The backup cell for a robot's encoders sits on a circuit board, 84 × 52 mm, with holes on 76 × 44. Design the lid that carries this board into the side of the cast base, so that a customer can take out lid and board together and change the cell with the power on. The base has an 88 × 56 mm window and four M4 threads around it, on 98 × 40, in a 9 mm wall. The board hangs inside on 10 mm spacers with M3 studs 6 mm long. Outside there is welding spatter and the odd kick. One goes in each robot, 800 a year.

Lid and board come out as one, so the board must pass the window: 84 × 52 through 88 × 56 leaves 2 mm all round, and the board is centred on the lid.

The lid is 108 × 70 mm, which covers the window by 10 mm at the ends and 7 at the sides. I laser-cut it from 6 mm S235. That thickness shrugs off a kick, and it equals the length of the spacers' studs, so four tapped M3 holes hold them with no nuts and nothing standing out in front. They are on the board's own 76 × 44.

Four 4.5 mm holes on 98 × 40 take the M4 screws. They lie beyond the window's ends, clear of the board. The corners are rounded to 6 mm, and the plate is tumbled and painted against rust.

The part in CadQuery (millimetres):

```python
"""Battery hatch."""

import cadquery as cq

CLEAR = {3: 3.4, 4: 4.5, 5: 5.5, 6: 6.6, 8: 9, 10: 11, 12: 13.5, 16: 18}

HATCH_BOLTS = (98, 40)

PANEL_T = 6
HATCH = (108, 70, 6)
BOARD_HOLES = (44, 76)

long, wide, corner = HATCH

result = (
    cq.Workplane("XY")
    .box(long, wide, PANEL_T, centered=(True, True, False))
    .edges("|Z")
    .fillet(corner)
    # M3 threads for the standoffs; the board lies with its length along x
    .faces(">Z")
    .workplane()
    .rarray(BOARD_HOLES[1], BOARD_HOLES[0], 2, 2)
    .hole(3)
    # clearance for the M4 hatch bolts
    .faces(">Z")
    .workplane()
    .rarray(*HATCH_BOLTS, 2, 2)
    .hole(CLEAR[4])
)
```
